- Closes a camera drone's top between nose and battery, and carries the satellite receiver.
- Datum: x from the centre plane, y aft, z up from the ground; the nose is at y -101.
- The outside continues the neighbours' skin: 66 mm wide, highest at z 82 (y -45).
- Below: the body's rim at z 67, wall 1.5 mm.
- Front: the nose piece, whose rear edge crosses the nose at y -97.8 and whose top edge runs back along the sides at z 73 to 74 as far as y -65, then falls to the rim at y -59.
- Rear: the removable battery cover, from y -1 in the middle 40 mm, slanting forward to y -18 at the flanks.
- Fixing points for 1.7 mm screws: from below through a roof, top face z 68.4, at (±22, -71.5); from above into posts, top z 65, at (±25.6, -4.4), under the battery cover.
- Receiver: 9 g, top face of its board at z 73, holes at x ±14, y -49 and -23. Its antenna reaches z 77 and must see the sky.
- Outdoors, -10 to 40 °C; 60,000 a year.

The receiver must see the sky through this cover, so it can't be metal. PC-ABS, injection-moulded with a 1.2 mm wall, lets the signal through and gives a clean outer face.

The rear posts lie behind the seam, under the battery cover. Two tabs, 1.4 mm thick, reach back over them, so their screws are hidden in use and free once the battery is out.

Six bosses, 3.8 mm across at the tip, hang from the inside: two down to the roof at z 68.4, four to the receiver's board at z 73. Their walls are 1.4 mm thick at the root, and a 1.2 mm skin bears only about 0.7 mm without a mark, so plain roots would sink the visible surface. A ring groove round each root, 0.35 mm deep and about 1 mm wide, therefore thins the skin to 0.85 mm, and the core pin runs equally deep into it from inside the boss, its end cut to the skin's slope. On level skin, the largest ball that fits into the root is then (0.85² + 0.7²) / 0.85 = 1.4 mm across, as at a 0.7 mm rib with the usual 0.3 mm radius; a plain root would hold one of 1.6 mm. Over the roof, where the skin slopes, such a rib and these bosses both come to about 1.5 mm.

Four ribs, 0.8 mm wide, hang about 1.9 mm below the edge. They stand about 0.24 mm inside the body's wall, which leans in below the rim. They guide the shell into place and keep its long edges in line; the screws, with 0.15 mm of play in their 2 mm holes, locate it. The seam to the battery cover has its share of clearance on this side, 0.1 mm at the rim and, through 1° of draft, 0.3 mm at the top, and the edge stands 0.1 mm above the rim.

CAD program (CadQuery, mm):

```python
"""Top shell."""

import math
import cadquery as cq

SIDES = (1, -1)
DRAFT = 1.0
SHELL = 1.2
SEAM = 0.2
PILOT = 1.35
CLEAR = 2.0
BOSS = 3.8
RELIEF = (0.35, 1)  # depth and width of the groove round a boss's root
NOSE_Y, NOSE_CORNER, NOSE_R = -101, (28, -99), 3.5
WAIST = (33, -5)
TAIL_Y, TAIL_CORNER, TAIL_R = 88, (29.5, 86.5), 9
RIM_Z, RIM_BEND_Y, TAIL_RIM_Z = 67, -18, 56
FLANK_LEAN, WALL = 2, 1.5
BROW_Z, BROW_LEAN, BROW_LIP = 70.5, 24, 3.2
CROWN = [
    (-106, 73, (19.5, 72.6), (24, 72.2), (27.6, 69.6)),
    (-90, 77.6, (20.5, 76.6), (25, 75), (28.9, 69.4)),
    (-72, 80.6, (21.5, 79.4), (26.2, 76.6), (30.6, 69)),
    (-45, 82, (22, 80.7), (27.2, 76.6), (32.2, 68.4)),
    (-20, 81.4, (21, 80.1), (27, 74.8), (32.9, 68.3)),
    (0, 80, (20.4, 78.8), (25, 75.6), (33, 66.4)),
    (20, 77.8, (20.4, 76.7), (23.8, 74.4), (32.8, 64.3)),
    (42, 74.8, (20.4, 73.7), (23.4, 71.8), (32.2, 62)),
    (62, 71.4, (20.4, 70.3), (23.2, 68.6), (31.2, 60)),
    (76, 68.4, (20.4, 67.3), (23.1, 65.8), (30.3, 58.5)),
    (84, 65.2, (20.4, 64.1), (23, 62.7), (29.7, 57)),
    (91, 59.5, (20.4, 58.4), (23, 57.2), (29.2, 53)),
]
CROSS_SEAM_Y = -1
LID_HALF = 20.1
BEZEL_TOP_Z, BEZEL_PEAK, BEZEL_END_Y, BEZEL_LOW_Z, BEZEL_LIP_Z = 73.9, (-65, 72.6), -59, 60.4, 65.5
ROOF_TOP_Z = 68.4
BOARD_T = 1.0
TOWERS, TOWER_Z, TAB_T = [(s * 25.6, -4.4) for s in SIDES], 65, 1.4
ROOF_SCREWS = [(s * 22, -71.5) for s in SIDES]
GNSS_Y = -36
GNSS_Z = 72
GNSS_SCREWS = [(s * 14, GNSS_Y + t * 13) for s in SIDES for t in SIDES]


def lean(height, degrees=DRAFT):
    return abs(height) * math.tan(math.radians(degrees))


def post(x, y, d, tip, root, draft=DRAFT):
    """An upright boss or cored hole, d across at its tip and wider at its root."""
    height = root - tip
    cone = cq.Solid.makeCone(
        d / 2, d / 2 + lean(height, draft), abs(height), cq.Vector(x, y, tip), cq.Vector(0, 0, height)
    )
    return cq.Workplane(obj=cone)


def pilot(x, y, tip, root):
    """The cored hole for a thread-forming screw."""
    return post(x, y, PILOT - 0.09, tip, root, 0.55)


def frame(x0, x1, y0, y1, z, r=0.0):
    """A level rectangle with corners of radius r."""
    wire = cq.Wire.makePolygon(
        [cq.Vector(x0, y0, z), cq.Vector(x1, y0, z), cq.Vector(x1, y1, z), cq.Vector(x0, y1, z)], close=True
    )
    if not r:
        return wire
    face = cq.Face.makeFromWires(wire)
    return face.fillet2D(r, face.Vertices()).outerWire()


def rib(x0, x1, y0, y1, tip, root, r=0.0, draft=DRAFT):
    """An upright block, rib or pocket, of these sizes at its tip and wider at its root."""
    more = lean(root - tip, draft)
    low = frame(x0, x1, y0, y1, tip, r)
    high = frame(x0 - more, x1 + more, y0 - more, y1 + more, root, r and r + more)
    return cq.Workplane(obj=cq.Solid.makeLoft([low, high], True))


def across(profile):
    """A side profile of (y, z) corners, drawn out along x."""
    return cq.Workplane("YZ", origin=(-70, 0, 0)).polyline(profile).close().extrude(140)


def inset_corners(corners, inset):
    """A closed, anticlockwise outline moved inward."""
    moved = []
    for a, b, c in zip(corners[-1:] + corners[:-1], corners, corners[1:] + corners[:1]):
        u = cq.Vector(a[1] - b[1], b[0] - a[0], 0).normalized()
        v = cq.Vector(b[1] - c[1], c[0] - b[0], 0).normalized()
        step = (u + v) * (inset / (1 + u.dot(v)))
        moved.append((b[0] + step.x, b[1] + step.y))
    return moved


def bow(a, b, c):
    """Centre and radius of the arc through three points."""
    arc = cq.Edge.makeThreePointArc(cq.Vector(*a), cq.Vector(*b), cq.Vector(*c))
    return arc.arcCenter(), arc.radius()


SIDE_CENTRE, SIDE_R = bow(NOSE_CORNER, WAIST, TAIL_CORNER)


def flank_x(y, z=RIM_Z):
    return SIDE_CENTRE.x + math.sqrt(SIDE_R**2 - (y - SIDE_CENTRE.y) ** 2) - lean(RIM_Z - z, FLANK_LEAN)


def rim_z(y):
    return RIM_Z + (TAIL_RIM_Z - RIM_Z) * max(y - RIM_BEND_Y, 0) / (TAIL_Y - RIM_BEND_Y)


def plan(z, inset):
    """The body's outline from above, moved in by inset."""
    corners = [NOSE_CORNER, WAIST, TAIL_CORNER, (0, TAIL_Y)]
    corners += [(-x, y) for x, y in corners[2::-1]] + [(0, NOSE_Y)]
    p = inset_corners(corners, inset)
    outline = (
        cq.Workplane("XY", origin=(0, 0, z))
        .moveTo(*p[0])
        .threePointArc(p[1], p[2])
        .threePointArc(p[3], p[4])
        .threePointArc(p[5], p[6])
        .threePointArc(p[7], p[0])
        .close()
    )
    face = cq.Face.makeFromWires(outline.val())
    face = face.fillet2D(max(TAIL_R - inset, 1), sorted(face.Vertices(), key=lambda v: v.Y)[-2:])
    face = face.fillet2D(max(NOSE_R - inset, 1), sorted(face.Vertices(), key=lambda v: v.Y)[:2])
    return face.outerWire()


def crown(inset=0.0):
    """The arched back with its two facets a side."""
    sections = []
    for k, (y, high, first, second, edge) in enumerate(CROWN):
        before, after = CROWN[max(k - 1, 0)], CROWN[min(k + 1, len(CROWN) - 1)]
        depth = inset * math.hypot(1, (after[1] - before[1]) / (after[0] - before[0]))
        skirt = (2 * edge[0] - second[0], 2 * edge[1] - second[1])
        half = [(skirt[0], 35), skirt, second, first]
        p = inset_corners([*half, (0, high), *((-x, z) for x, z in half[::-1])], depth)
        section = (
            cq.Workplane("XZ", origin=(0, y, 0))
            .moveTo(*p[3])
            .threePointArc(p[4], p[5])
            .polyline(p[6:] + p[:3], includeCurrent=True)
            .close()
        )
        sections.append(section.val())
    return cq.Workplane(obj=cq.Solid.makeLoft(sections))


def brow(inset=0.0, angle=BROW_LEAN):
    """The cone that leans the top of the nose back."""
    centre, radius = bow(NOSE_CORNER, (0, NOSE_Y), (-NOSE_CORNER[0], NOSE_CORNER[1]))
    low, high = radius - inset + lean(BROW_Z - 45, angle), radius - inset - lean(95 - BROW_Z, angle)
    return cq.Workplane(obj=cq.Solid.makeCone(low, high, 50, cq.Vector(0, centre.y, 45), cq.Vector(0, 0, 1)))


def top(inset=0.0):
    """The outer body of top shell, bezel and battery top."""
    sides = cq.Solid.makeLoft([plan(50, inset - lean(RIM_Z - 50)), plan(90, inset + lean(90 - RIM_Z))], True)
    return crown(inset).intersect(cq.Workplane(obj=sides)).intersect(brow(inset))


def over_rim(lift=0.0):
    return across([(-140, RIM_Z + lift), (RIM_BEND_Y, RIM_Z + lift), (130, rim_z(130) + lift), (130, 120), (-140, 120)])


def bezel_low_z(y):
    return BEZEL_LIP_Z + (BEZEL_LOW_Z - BEZEL_LIP_Z) * (y - NOSE_Y) / (BEZEL_END_Y - NOSE_Y)


def bezel_zone(grow=0.0):
    """What the bezel takes, seen from the side."""
    y = NOSE_Y - 40
    high = BEZEL_TOP_Z + (BEZEL_TOP_Z - BEZEL_PEAK[1]) * (NOSE_Y - y) / (BEZEL_PEAK[0] - NOSE_Y)
    corners = [(y, bezel_low_z(y)), (BEZEL_END_Y, BEZEL_LOW_Z), (BEZEL_END_Y, RIM_Z), BEZEL_PEAK, (y, high)]
    return across(inset_corners(corners, -grow))


def pack_zone(grow=0.0):
    """What the battery's top takes, seen from above."""
    half = [(LID_HALF + 0.3, CROSS_SEAM_Y), (WAIST[0] + 5, RIM_BEND_Y - 7), (WAIST[0] + 5, 110)]
    return inset_corners(half + [(-x, y) for x, y in half[::-1]], -grow)


def tapered(corners, z0, z1, draft):
    """An upright prism whose outline moves inward by this angle on the way from z0 to z1; it holds at the rim's height."""
    outlines = []
    for z in (z0, z1):
        moved = inset_corners(corners, (z - RIM_Z) * math.tan(math.radians(draft)))
        outlines.append(cq.Wire.makePolygon([cq.Vector(x, y, z) for x, y in moved], close=True))
    return cq.Workplane(obj=cq.Solid.makeLoft(outlines, True))


def at_tab(shape):
    """Places a shape on each tower, its x square to the slanting seam of the battery."""
    (x0, y0), (x1, y1) = pack_zone()[:2]
    angle = math.degrees(math.atan2(x1 - x0, y0 - y1))
    return shape.rotate((0, 0, 0), (0, 0, 1), angle).translate((*TOWERS[0], 0)).mirror("YZ", union=True)


bosses = [(*at, ROOF_TOP_Z, 10.4) for at in ROOF_SCREWS] + [(*at, GNSS_Z + BOARD_T, 8) for at in GNSS_SCREWS]
pack = tapered(pack_zone(SEAM / 2), 55, 90, -DRAFT)
mid_skin = crown(SHELL / 2)
thin_skin = crown(SHELL - RELIEF[0])

shell = top().intersect(over_rim(0.1)).intersect(brow(BROW_LIP + SEAM, -DRAFT))
shell = shell.cut(top(SHELL)).cut(bezel_zone(SEAM)).cut(pack)

# two tabs under the battery's wings, which are screwed down from above
over_tabs = cq.Workplane("XY", origin=(0, -10, TOWER_Z + TAB_T)).box(
    80, 40, 90 - TOWER_Z - TAB_T, centered=(True, True, False)
)
tabs = at_tab(rib(-3.5, 2.3, -2.6, 2.6, TOWER_Z, 85, 1.3, 0.6))
shell = shell.union(tabs.intersect(mid_skin).cut(pack.intersect(over_tabs)))
shell = shell.cut(
    cq.Workplane("XY", origin=(0, 0, TOWER_Z - 1)).pushPoints(TOWERS).circle(CLEAR / 2).extrude(TAB_T + 1.1)
)

# ribs that guide it inside the body's rim
for y in (-50, -26):
    x = flank_x(y) - WALL - 0.3
    guide = rib(x - 2.6, x, y - 0.4, y + 0.4, RIM_Z - 1.8, 85).intersect(mid_skin)
    shell = shell.union(guide.mirror("YZ", union=True))

# bosses for the roof of the gimbal bay and for the receiver; a groove round each root and the core pin within it thin the skin against sink marks
for x, y, z, deep in bosses:
    shell = (
        shell.cut(post(x, y, BOSS + 2 * RELIEF[1], 90, z).intersect(thin_skin))
        .union(post(x, y, BOSS, z, 90).intersect(mid_skin))
        .cut(pilot(x, y, z + deep, z - 1).intersect(thin_skin))
    )

result = shell
```
